- Closes the rear end of a 50 mm air cylinder and stops its piston.
- Depths run from the cylinder's rear face.
- Seat: 52 mm diameter, ending on a shoulder at 8.5.
- Retention: an internal ring 2 thick, in a groove from 2 to 4.2. Its lugs reach in to 21 from the axis. The ring is sprung in after the cap, by hand.
- Sealing: O-ring 49 × 1.5 against the seat.
- A 2 mm air passage enters through the wall at depth 9 and must feed the full piston area.
- The piston's flat back has to stop at 10.9. It has a recess 11 across in its middle.
- A host spigot fills the mouth to just under 2 deep.
- Load: 0.6 MPa over the seat, 1274 N outward; 1086 N from the piston.
- 2,000 a year, filtered air, -10 to 60 °C.

Everything here is round, so the cap is turned from 6061-T6 bar, rim and gasket groove in one chucking, and hard anodised.

The rim is 51.94 across and 4.2 thick. Pushed against the shoulder, it leaves 0.3 mm of end play and clears the whole groove, so the ring springs in freely. The first air then seats the cap on the ring. The piston on the front boss bends it most. Taken as a plain disc 4.2 thick, it sees about 3 × 1086 × (1.3 × ln(26 / 12) + 1) / (2π × 4.2²) = 59 MPa, which is low for this alloy.

A front boss 24 across rises 2.7 mm and meets the piston at 10.9. Around it stays a ring-shaped space where air from the passage can spread. The gasket groove lies behind the passage, with a floor of 49.6 that squeezes the 1.5 cord to 1.2. The rear boss, 37 across, fits inside the ring's lugs and ends 2 mm deep, clear of the host's spigot.

CAD program (FreeCAD, mm):

```python
"""Cap. Its z runs toward the piston from the face that bears on the retaining ring, 4 deep in the cylinder."""

from math import cos, radians, tan
import FreeCAD as App
import Part
from FreeCAD import Vector

STROKE = 14                      # of each gripper jaw; the piston drives the jaws through a wedge
WEDGE = 45                       # slope of that wedge, degrees from the axis
HOOK_PLAY = 0.07                 # in that wedge, square to its slope
PISTON_STROKE = round((STROKE + HOOK_PLAY / cos(radians(WEDGE))) / tan(radians(WEDGE)), 1)      # takes up that play too
FIT = 0.06                       # play of faces that guide
LEAD = 0.5                       # lead-in chamfers
EDGE, BREAK = 0.3, 0.2           # broken edges
SEAT_D, RECESS_DEPTH = 52, 2                                      # H9 locating recess, and the cap's seat
RING_T = 2
SEAT_DEPTH = 8.5
WALL_Z = 40
PISTON_H = 15
PISTON_Z = WALL_Z - PISTON_H
CAP_Z = RECESS_DEPTH + RING_T
CAP_PLAY = 0.3                   # to its shoulder: pushed home, it clears the whole groove for the retaining ring
CAP_RIM = SEAT_DEPTH - CAP_Z - CAP_PLAY
CAP_D, CAP_BOSS_D, CAP_STOP_D = SEAT_D - FIT, 37, 24
CAP_H = PISTON_Z - PISTON_STROKE - CAP_Z
CAP_GROOVE_Z, CAP_GROOVE_D, CAP_GROOVE_W = 1.2, 49.6, 2           # for an O-ring 49 x 1.5


def half_section(points):
    """A closed outline of (radius, z) points, to revolve about z."""
    outline = [Vector(r, 0, z) for r, z in points]
    return Part.Face(Part.makePolygon(outline + outline[:1]))


rim, boss, stop, groove = CAP_D / 2, CAP_BOSS_D / 2, CAP_STOP_D / 2, CAP_GROOVE_D / 2
# the rear boss lies level with the floor of the locating recess; the front one stops the piston and lets air round
cap = half_section([
    (0, -RING_T), (boss - EDGE, -RING_T), (boss, EDGE - RING_T), (boss, 0), (rim - BREAK, 0), (rim, BREAK),
    (rim, CAP_GROOVE_Z), (groove, CAP_GROOVE_Z), (groove, CAP_GROOVE_Z + CAP_GROOVE_W),
    (rim, CAP_GROOVE_Z + CAP_GROOVE_W),
    (rim, CAP_RIM - EDGE), (rim - EDGE, CAP_RIM), (stop, CAP_RIM), (stop, CAP_H - LEAD), (stop - LEAD, CAP_H),
    (0, CAP_H)]).revolve(Vector(0, 0, 0), Vector(0, 0, 1), 360)

result = cap
Part.show(result)
```
